Two steel bolts in an outdoor charging socket slide between a space that rain can reach and the dry space with the electrics. Each passes through one of these seals.
- Bolt section: 3 × 6 mm, square-cornered, with smooth faces. It slides 5 mm in one place and 6.2 mm in the other, in a guide hole of 3.3 × 6.3 mm, so it can lie 0.15 mm off-centre either way.
- The seal sits in a slot across the bolt's path, open at one end. At the mouth the slot is 8.4 mm wide and 2.1 mm thick along the bolt; it tapers to 8.1 × 1.8 mm at its closed end, 12 mm further in.
- The bolt's centre is 5.5 mm from the closed end, with the 6 mm side along the slot's depth.
- No water past the bolt or round the seal, at rest or moving.
- Little drag: the driver's release button may need 25 N at most, springs included.
- −30 to 50 °C for years.
- Two per charger, 40,000 a year.

A seal that grips the bolt firmly would use up the driver's 25 N, so sealing in the slot and wiping the bolt are kept apart.

The outer part is a pad of 8 × 11 × 2.5 mm. The slot is only 1.8 to 2.1 mm thick, so the pad is squeezed by 0.4 to 0.7 mm, which shuts the way round it and holds it in place.

Round the bolt, the pad is hollowed from both faces to a lip 0.5 mm thick and about 1 mm wide. Its opening is 2.5 × 5.5 mm, 0.25 mm tight on each side. The lip touches the bolt over a fifth of the length that the full pad would, and it can bend as the bolt moves.

The bolt can lie 0.15 mm off-centre in its guide. A lip only 0.1 mm tight would then leave a gap of 0.05 mm on one side, where water gets past; 0.25 mm keeps 0.1 mm of grip on the loose side. The tighter lip drags more, so the button's force must be measured against the 25 N.

Silicone stays soft at −30 °C, where a stiff lip would lift off the steel. The seal is pressed in a mould parted through the lip. Both faces are the same, so it can't be pushed in the wrong way round.

CAD program (build123d, mm):

```python
"""Bolt seal."""

from build123d import *

DRAFT = 0.6
LIP, LIP_GRIP = 0.5, 0.25  # the grip outdoes the bolt's 0.15 mm of play in its guide
BOLT_T = 3
BOLT_W = 6
BOLT_SEAL = (8, 11, 2.5)
CUT = Mode.SUBTRACT


def about(size, middle=0):
    return middle - size / 2, middle + size / 2


def grown(span, by):
    return span[0] - by, span[1] + by


def oblong(xs, ys, r=0):
    with BuildSketch() as sketch:
        with Locations((sum(xs) / 2, sum(ys) / 2)):
            Rectangle(xs[1] - xs[0], ys[1] - ys[0])
        if r:
            fillet(sketch.vertices(), r)
    return sketch.sketch


def prism(outline, zs, draft=DRAFT):
    """The outline at the first level, narrowing toward the second."""
    with BuildPart() as solid:
        with BuildSketch(Plane.XY.offset(zs[0])):
            add(outline)
        extrude(amount=zs[1] - zs[0], taper=draft)
    return solid.part


def block(xs, ys, zs, r=0, draft=DRAFT):
    return prism(oblong(xs, ys, r), zs, draft)


xs = about(BOLT_SEAL[0])
ys = about(BOLT_SEAL[1])
thick = BOLT_SEAL[2]
stems = [(about(BOLT_T), about(BOLT_W))]

with BuildPart() as seal:
    with BuildSketch():
        add(oblong(xs, ys, 1))
        add([oblong(grown(u, -LIP_GRIP), grown(v, -LIP_GRIP)) for u, v in stems], mode=CUT)
    extrude(amount=thick / 2)
    add([block(grown(u, 1), grown(v, 1), (thick / 2, LIP / 2), 0.8, 15) for u, v in stems], mode=CUT)
    mirror(about=Plane.XY)

result = seal.part
```
